- Carries arms, leg drives and boards of a 2 kg six-rotor drone, and guides and latches its battery. Datum: centre axis; heights from the arm hinge pins; nose toward −y.
- Six arms, 60° apart from +x. Level pins 3 x 26 mm at radius 88. Each 21 mm wide arm root bears on an upright face at radius 81.6, +5 to +10. Rotor thrust: 8 N at radius 260.
- Latch plate per arm at +16.3; two 2.2 mm screws at radius 68.5, 6.3 either side.
- Battery: 48 wide, −37.7 to +3.9, slides in from the rear to y −57; its latch catches an edge at y 91.
- Main board underside +9.5; 2.2 mm screws at (0, −72), (±43, ±25). Autopilot +17.4; screws (0, ±19.3). The main board's power switch is pressed at (0, −82.5).
- Through the deck: battery plug under the main board, 24 wide, y −65 to −57, down to −6, blades to y −51, held against the battery's push and pull; leg drives' encoders, up to +6 at (±32.8, 0), and their leads; leads from the belly at (±18.2, −75.3); each arm's motor and lamp wires, near radius 60; cooling air.
- Leg drives: x ±26.6 to ±46.3, 19 long, tops +4.5; screws (±42.4, ±5); 2.9 N m each.
- Shell screws: (±27.5, −87), (±69, ±16.8), (±28.6, 84.5).
- 20,000 a year.

So many seats and screw points at different heights suit one moulding, and PA6-GF30 gives it stiffness. A 2 mm deck joins everything.

Each arm sits between two cheeks 2.1 to 2.3 mm thick. Thrust makes 8 N x 172 mm = 1.38 N m, which is about 190 N on the stop, 7.3 mm above the pin. Two ribs on the cheeks take it. A 2.2 mm bridge ties the cheeks together above and carries the latch plate. Ribs 2 mm thick run from bracket to bracket, over and under the deck at the sides, only under it at the nose and only over it at the tail, so that the arms brace each other.

Two walls, 2 mm thick at the deck and 1.3 mm at their lower edge, hang down beside the battery as guides, and walled sockets hold the leg drives against their moment. Board posts rise from the deck. A thinner third post beside the autopilot's screws stops that board from going on turned round.

The cheeks lean slightly each way from the deck so that the mould parts there. The hinge bores are reamed to 2.97 mm afterwards in a jig, which lines them up and grips the 3 mm pins. Most rib and boss roots have 1 mm radii.

The model, in CadQuery:

```python
"""Frame. z = 0 lies 210.5 mm under the hinge pins. A retract is a leg drive, a keeper an arm's latch plate."""

import math
import cadquery as cq

DRAFT = 0.8  # on screw bosses and the post under the switch, degrees; the key post and most walls and ribs have 0.55
PILOT, CLEAR = 1.8, 2.4  # holes for 2.2 thread-forming screws
BOSS = 4.8
FRAME_R = 1
ARM_BEARINGS = (0, 60, 120, 180, 240, 300)
ARM_RISE = 17.5
HINGE_U, HINGE_Z = 88, 210.5
HINGE_DROP = 4.5  # the pin lies this far under the tube's axis
HINGE_BORE = 2.97
SHELL_SCREWS = [(27.5, -87), (69, -16.8), (69, 16.8), (28.6, 84.5)]  # right side
SHELL_CLEAR = 2.9  # takes up the shrinkage of three mouldings over the 180 mm between these screws
BUTTON_Y = -82.5
DECK_Z, DECK_TOP = 215, 217
DECK_MID = (DECK_Z + DECK_TOP) / 2  # the cheeks are widest here
DECK = [(24, -90), (30, -90), (36, -80), (52, -56), (60, -32), (65, -20), (72, -19), (72, 19), (65, 20), (60, 32), (52, 56), (36, 78), (33, 87.5), (17, 88), (14, 94)]
CHEEK_IN, CHEEK_OUT = 10.7, 13.1
SILL_U, CHEEK_START, CHEEK_LOW = 54, 57, 207.2
BEAM_T, RING_U, FRONT_BEAM, REAR_BEAM = 2, 63, (-66.3, 201), (58.6, 230)  # cross beams: y, and the height of the free edge
STOP_U, BEND_U, BRIDGE_U, BRIDGE = 81.6, 75.5, 63, 2.2
KEEPER_SCREW = (68.5, 6.3)
BAY_HALF, BAY_WALL, BAY_REACH, BAY_FRONT, BAY_LOW = 24.4, 2, 48.5, -57, 177
BOARD_Z = 220
BOARD_T = 1.6
BOARD_SCREWS = [(0, -72), (-43, -25), (43, -25), (43, 25), (-43, 25)]
LEAD_WINDOW, LEAD_WINDOW_SIZE = (18.2, -75.3), (6.5, 13.5)  # in the deck, beside the board's tongue: the belly's plugs come up here
SOCKET_H = 4.3
HEADER_H = 2
PIN_REACH = 3.5  # of the headers in their sockets
PILOT_SCREWS, KEY_AT, KEY_D = [(0, -19.3), (0, 19.3)], (-8, 19.3), 2.5  # turned round, the autopilot stands on the key post and can't be plugged in
PLUG_HALF = 12
PLUG_DEPTH = 8
BLADES = (-8, -2.5, 2.5, 8)
BLADE_REACH = 6
LATCH_BARB = 91
LATCH_HALF = 11
HOOK_HALF = 4
HOOK_Z = 14.6
LUG_R = 3.7
PIVOT_X = 40.8
CASE_X = (-14.2, 5.5)
CASE_HALF = 9.5
CASE_TOP_SCREW = (1.6, 5)
CRANK = 8


def sin(a):
    return math.sin(math.radians(a))


def cos(a):
    return math.cos(math.radians(a))


def tan(a):
    return math.tan(math.radians(a))


def polar(angle, u, v=0):
    """The place u out along that bearing and v to the left of it."""
    return u * cos(angle) - v * sin(angle), u * sin(angle) + v * cos(angle)


def both(*spots):
    """The places and their mirror images across x = 0."""
    return [(s * x, *rest) for x, *rest in spots for s in (1, -1)]


def corners(x, y):
    return both((x, -y), (x, y))


def oblong(x0, x1, y0, y1):
    return [(x0, y0), (x1, y0), (x1, y1), (x0, y1)]


def mirrored(half):
    """A whole outline from its right half."""
    return [*half, *[(-x, y) for x, y in reversed(half) if x]]


def together(parts):
    """Separate solids as one tool."""
    return cq.Compound.makeCompound(list(parts))


def on_arms(part):
    """A copy of the part on every arm."""
    solid = part.solids().val()
    return together(solid.moved(cq.Location((0, 0, 0), (0, 0, 1), a)) for a in ARM_BEARINGS)


def prism(points, z0, z1, draft):
    """An outline drawn at height z0 and extruded to z1; a positive draft narrows it on the way."""
    near = cq.Wire.makePolygon([cq.Vector(x, y, z0) for x, y in points], close=True)
    far = near.offset2D(-abs(z1 - z0) * tan(draft), "intersection")[0]
    return cq.Solid.makeLoft([near, far.translate(cq.Vector(0, 0, z1 - z0))], True)


def peg(at, d, z0, z1, draft=0):
    """A round boss or hole, d across at height z0; a positive draft narrows it toward z1."""
    far = d - 2 * abs(z1 - z0) * tan(draft)
    (low, d0), (high, d1) = sorted([(z0, d), (z1, far)])
    base, up = cq.Vector(*at, low), cq.Vector(0, 0, 1)
    if draft:
        return cq.Solid.makeCone(d0 / 2, d1 / 2, high - low, base, up)
    return cq.Solid.makeCylinder(d / 2, high - low, base, up)


def slot_wire(a, b, width, z):
    way = math.degrees(math.atan2(b[1] - a[1], b[0] - a[0]))
    middle = ((a[0] + b[0]) / 2, (a[1] + b[1]) / 2)
    return cq.Workplane(origin=(0, 0, z)).pushPoints([middle]).slot2D(math.dist(a, b) + width, width, way).val()


def mid(edge):
    return edge.positionAt(0.5)


def rise(edge):
    return abs(edge.endPoint().z - edge.startPoint().z)


def is_inside_corner(edge, a, b):
    """Whether face b rises steeply from face a at their common edge."""
    at, step = mid(edge), 0.01
    normal = a.normalAt(at)
    if abs(normal.cross(b.normalAt(at)).dot(edge.tangentAt(0.5))) < 0.6:
        return False
    above = at + normal * step
    return b.distance(cq.Vertex.makeVertex(*above.toTuple())) < 0.9 * step


def inside_corners(piece):
    """The edges at which two faces meet in a sharp inside corner."""
    sides = {}
    for face in piece.faces().vals():
        for edge in face.Edges():
            sides.setdefault(edge.hashCode(), (edge, []))[1].append(face)
    return [edge for edge, (a, *others) in sides.values() for b in others if is_inside_corner(edge, a, b)]


def roots(piece, z):
    """The inside corners in which walls, ribs and bosses stand on the floor at that height."""
    floors = piece.faces("|Z").filter(lambda face: abs(face.Center().z - z) < 0.01 and face.Area() > 10)
    rims = {edge.hashCode() for face in floors.vals() for edge in face.Edges()}
    return [edge for edge in inside_corners(piece) if edge.hashCode() in rims]


def upright_corners(piece, height):
    """The inside corners between walls of that height or more."""
    return [edge for edge in inside_corners(piece) if rise(edge) > height]


def is_near(edge, places, reach):
    """Whether the edge lies so near one of these places, as seen from above."""
    return any(math.dist((mid(edge).x, mid(edge).y), at) < reach for at in places)


KEEPER_Z = HOOK_Z + 0.2
BRIDGE_TOP = HINGE_Z + (KEEPER_Z + HINGE_DROP - (HINGE_U - BEND_U) * sin(ARM_RISE)) / cos(ARM_RISE)
BOARD_TOP = BOARD_Z + BOARD_T
PILOT_Z = BOARD_TOP + SOCKET_H + HEADER_H


def bracket_room():
    """The channel between two cheeks, with the ribs that take the arm's thrust."""
    half = [(CHEEK_START - 1, CHEEK_IN), (STOP_U - 2, CHEEK_IN), (STOP_U - 2, CHEEK_IN - 2.8), (STOP_U - 0.05, CHEEK_IN - 2.8),
            (STOP_U - 0.05, CHEEK_IN), (104, CHEEK_IN)]
    upper = prism([*[(u, -v) for u, v in half], *half[::-1]], BRIDGE_TOP - BRIDGE, DECK_Z, -0.55)
    grown = (BRIDGE_TOP - BRIDGE - DECK_Z) * tan(0.55)
    lower = prism(oblong(CHEEK_START - 1 - grown, 104 + grown, -CHEEK_IN - grown, CHEEK_IN + grown), DECK_Z, 200, -0.55)
    return cq.Workplane(obj=upper).union(lower)


CHEEK_FRONT = HINGE_U + LUG_R
CHEEK_CROWN = [(CHEEK_START + 0.2, DECK_TOP + 1), (BRIDGE_U, BRIDGE_TOP), (STOP_U + 0.4, BRIDGE_TOP), (CHEEK_FRONT, DECK_TOP),
               (CHEEK_FRONT + 0.2, DECK_MID)]  # the cheeks' upper edge, as seen from the side


def make_bracket(room):
    """Two cheeks and their bridge, with the keeper's screw bosses under it."""
    side = [(CHEEK_START, DECK_Z), *CHEEK_CROWN, (CHEEK_FRONT, HINGE_Z - 1), (CHEEK_FRONT - 2.4, CHEEK_LOW), (SILL_U + 0.1, CHEEK_LOW), (SILL_U, DECK_Z)]
    section = mirrored([(CHEEK_OUT - 0.15, 205), (CHEEK_OUT, DECK_MID), (CHEEK_OUT - 0.2, 229)])
    hook_slot = oblong(BEND_U + 1.5, 90, -HOOK_HALF - 1.5, HOOK_HALF + 1.5)
    u, v = KEEPER_SCREW
    bracket = (
        cq.Workplane("XZ").workplane(offset=-15).polyline(side).close().extrude(30)
        .intersect(cq.Workplane("YZ").workplane(offset=50).polyline(section).close().extrude(50))
        .cut(cq.Workplane(origin=(0, 0, BRIDGE_TOP - BRIDGE - 1)).polyline(hook_slot).close().extrude(BRIDGE + 2))
        .cut(room)
        .union(together(peg((u, s * v), 4.4, BRIDGE_TOP - BRIDGE + 0.5, BRIDGE_TOP - 6.2, DRAFT) for s in (1, -1)))
    )
    return bracket.newObject(roots(bracket, BRIDGE_TOP - BRIDGE)).fillet(FRAME_R)


def beam(a, b, edge):
    """A rib between two places, from the deck up or down to its free edge."""
    start = DECK_Z if edge < DECK_Z else DECK_TOP
    thin = BEAM_T - 2 * abs(edge - start) * tan(0.55)
    return cq.Solid.makeLoft([slot_wire(a, b, BEAM_T, start), slot_wire(a, b, thin, edge)], True)


def side_beams():
    """On the right: the ring from bracket to bracket, and the webs that lead the cheeks on to the retract's socket and the bay's wall."""
    v = (CHEEK_IN + CHEEK_OUT) / 2
    beams = []
    for s in (1, -1):
        ring = (RING_U, s * v), polar(s * 60, RING_U, -s * v)
        beams += [beam(*ring, CHEEK_LOW + 0.3), beam(*ring, BRIDGE_TOP - 0.6),
                  beam((PIVOT_X + CASE_X[1], s * (CASE_HALF + 1.3)), (SILL_U + 1.5, s * v), CHEEK_LOW + 0.3),
                  beam(polar(s * 60, 31, -s * v), polar(s * 60, SILL_U + 1.5, -s * v), CHEEK_LOW + 0.3)]
    return beams


def cross_beams():
    """They close the ring: under the deck before the battery, and over it behind the board."""
    v = (CHEEK_IN + CHEEK_OUT) / 2
    return [beam(*both(((abs(y) * cos(60) - v) / sin(60) + reach, y)), edge) for (y, edge), reach in ((FRONT_BEAM, 0), (REAR_BEAM, 2))]


def plug_window():
    """The battery plug comes down through it with the main board; the front beam takes the pack's push, the two shoulders its pull."""
    front, side, blades = BAY_FRONT - PLUG_DEPTH - 0.1, PLUG_HALF + 0.15, BLADES[-1] + 1.2
    return mirrored([(side, front), (side, BAY_FRONT + 0.1), (blades, BAY_FRONT + 0.1), (blades, BAY_FRONT + BLADE_REACH + 0.5)])


def cheek_places(u, v):
    """That place on both sides of every arm."""
    return [polar(a, u, s * v) for a in ARM_BEARINGS for s in (1, -1)]


def keeper_screws():
    return cheek_places(*KEEPER_SCREW)


def retract_screws():
    return corners(PIVOT_X + CASE_TOP_SCREW[0], CASE_TOP_SCREW[1])


def in_socket(edge):
    """A retract's case fills these corners."""
    x, y, _ = mid(edge).toTuple()
    return abs(y) < CASE_HALF + 0.5 and BAY_HALF + 1 < abs(x) < PIVOT_X + CASE_X[1] + 0.5


def deck_windows():
    """For air, for the belly's leads, the battery's latch, the retracts' encoders and leads, and the battery plug."""
    low, depth = DECK_Z - FRAME_R, DECK_TOP - DECK_Z + FRAME_R
    rounded = [((0, y), (34, length), 5) for y, length in ((-33, 20), (0, 24), (35, 22))]
    rounded += [(at, LEAD_WINDOW_SIZE, 1.5) for at in both(LEAD_WINDOW)]
    rounded += [(at, (9.5, 17), 2) for at in both((PIVOT_X - CRANK, 0))]
    windows = cq.Workplane(origin=(0, 0, low)).polyline(plug_window()).close().extrude(depth)
    windows = windows.union(cq.Workplane(origin=(0, LATCH_BARB - 2.4, low)).rect(2 * LATCH_HALF + 1, 5).extrude(depth))
    for at, size, r in rounded:
        windows = windows.union(cq.Workplane(origin=(*at, low)).rect(*size).extrude(depth).edges("|Z").fillet(r))
    return windows


def frame_moulding():
    """The frame before its hinge bores are drilled."""
    case_in, case_out, case_side = BAY_HALF + 1, PIVOT_X + CASE_X[1] + 0.05, CASE_HALF + 0.05
    deck = cq.Workplane(origin=(0, 0, DECK_Z))
    frame = deck.polyline(mirrored(DECK)).close().extrude(DECK_TOP - DECK_Z).edges("|Z").fillet(2)
    room = bracket_room()
    frame = frame.cut(on_arms(room)).union(on_arms(make_bracket(room)))

    bay = prism(oblong(BAY_HALF - 1, BAY_HALF + BAY_WALL, -BAY_REACH, BAY_REACH), DECK_Z, BAY_LOW, 0.55)
    socket = prism([(case_in, case_side), (case_out, case_side), (case_out, -case_side), (case_in, -case_side), (case_in, -case_side - 2),
                    (case_out + 2, -case_side - 2), (case_out + 2, case_side + 2), (case_in, case_side + 2)], DECK_Z, 201, 0.55)
    for part in (bay, socket, *side_beams()):
        frame = frame.union(together([part, part.mirror("YZ")]))
    frame = frame.cut(prism(oblong(-BAY_HALF, BAY_HALF, BAY_FRONT - 0.5, 80), DECK_Z, BAY_LOW - 1, -0.55))
    rear_cheek = (BAY_HALF, (BAY_HALF * sin(60) + CHEEK_OUT) / cos(60))  # where the bay cuts it
    ridges = [edge for edge in frame.edges().vals() if mid(edge).z < DECK_Z and rise(edge) > 7 and is_near(edge, both(rear_cheek), 1)]
    frame = frame.newObject(ridges).fillet(3)

    frame = frame.union(together(cross_beams()))
    frame = frame.union(together([peg(at, BOSS, BOARD_Z, DECK_TOP - 0.5, -DRAFT) for at in BOARD_SCREWS]
                                 + [peg((0, BUTTON_Y - 2), 3, BOARD_Z, DECK_TOP - 0.5, -DRAFT)]))
    frame = frame.union(together([peg(at, BOSS, PILOT_Z, DECK_TOP - 0.5, -DRAFT) for at in PILOT_SCREWS]
                                 + [peg(KEY_AT, KEY_D, PILOT_Z + PIN_REACH + 0.3, DECK_TOP - 0.5, -0.55)]))

    walls = [edge for edge in upright_corners(frame, 7) if not in_socket(edge)]
    walls = [edge for edge in walls if mid(edge).z < DECK_Z or RING_U < math.hypot(mid(edge).x, mid(edge).y) < BEND_U]
    walls = [edge for edge in walls if not is_near(edge, cheek_places(SILL_U, CHEEK_OUT), 1)]
    frame = frame.newObject(walls).fillet(1.5 * FRAME_R)
    feet = [edge for edge in roots(frame, DECK_Z) + roots(frame, DECK_TOP) if not in_socket(edge)]
    frame = frame.newObject(feet).fillet(FRAME_R)

    frame = frame.cut(deck_windows())
    frame = frame.cut(together(peg(at, PILOT + 0.05, PILOT_Z, DECK_Z, 0.55) for at in PILOT_SCREWS))
    frame = frame.cut(together(peg(at, PILOT, DECK_Z - 1, BRIDGE_TOP) for at in keeper_screws() + BOARD_SCREWS))
    return frame.cut(together([peg(at, CLEAR, DECK_Z, DECK_TOP) for at in retract_screws()]
                              + [peg(at, SHELL_CLEAR, DECK_Z, DECK_TOP) for at in both(*SHELL_SCREWS)]))


def make_frame():
    bore = cq.Workplane("XZ", origin=(HINGE_U, 14, HINGE_Z)).circle(HINGE_BORE / 2).extrude(28)
    return frame_moulding().cut(on_arms(bore))


result = make_frame()
```
